**Stand for ten filter funnels on a drip tray**

- Datum: the tray's upper face, and the middle of the group.
- Funnels: glass, 60 degrees, 68 mm at the rim. They stand in two rows 75 apart, five to a row at 75 pitch, with their rims 130 up. Each weighs about 0.1 kg when full.
- Their stems plug into a block underneath, 100 wide and 326 long. Tubes leave its sides, rise as far as 75 from the middle, and run out at the back.
- Fastening points: M4 weld studs on the tray, 87 to either side, 165 in front and behind. Each has a weld flange 5.5 across and 0.8 high.
- Room: 100 to either side, 195 in front and behind.
- Hot dilute phosphoric acid may be spilt on it, and it is lifted out for cleaning.
- 100 a year.

The funnels' own cones can locate them, so a plate with round holes is enough. In a 38 mm hole, a 60 degree funnel sits 15/tan 30° = 26 mm below its rim. With rims at 130, the plate's top must be 104 up.

I fold the rack from one piece of 1.5 mm stainless sheet: a top of 158 x 374, two sides, and feet turned outward. The ends stay open for the tubes. The sides' inner faces are 77.5 from the middle, 2.5 clear of the tubes.

Each foot reaches out to 95 mm, where its nuts can be got at from above. The stud holes are 6.5, not the usual 4.5, so that they pass over the weld flange and the foot lies flat on the tray. Ten full funnels weigh only 1 kg, so the sheet needs no ribs. A PTFE coating keeps hot acid off the steel and wipes clean.

The part in CadQuery (millimetres):

```python
"""Funnel rack."""

import cadquery as cq

SHEET = 1.5
FOOT_W = 16  # how far each foot reaches beyond its side's outer face
STUD_HOLE = 6.5
FUNNEL_PITCH = 75
RACK_W, RACK_L, RACK_H, RACK_HOLE = 158, 374, 104, 38

side = RACK_W / 2  # outer face of a side
back = 2 * SHEET  # outer radius of the bends

rack = (
    cq.Workplane("XZ")
    .moveTo(0, RACK_H)
    .lineTo(side - back, RACK_H)
    .tangentArcPoint((side, RACK_H - back), relative=False)
    .lineTo(side, back)
    .tangentArcPoint((side + SHEET, SHEET), relative=False)
    .lineTo(side + FOOT_W, SHEET)
    .lineTo(side + FOOT_W, 0)
    .lineTo(side + SHEET, 0)
    .tangentArcPoint((side - SHEET, back), relative=False)
    .lineTo(side - SHEET, RACK_H - back)
    .tangentArcPoint((side - back, RACK_H - SHEET), relative=False)
    .lineTo(0, RACK_H - SHEET)
    .close()
    .extrude(RACK_L / 2, both=True)
    .mirror("YZ", union=True)
)

# funnel holes
rack = (
    rack.copyWorkplane(cq.Workplane("XY", origin=(0, 0, RACK_H)))
    .rarray(FUNNEL_PITCH, FUNNEL_PITCH, 2, 5)
    .hole(RACK_HOLE, SHEET)
)

# stud holes in the feet
rack = (
    rack.copyWorkplane(cq.Workplane("XY", origin=(0, 0, SHEET)))
    .rarray(RACK_W + FOOT_W, 330, 2, 2)
    .hole(STUD_HOLE, SHEET)
)

result = rack
```
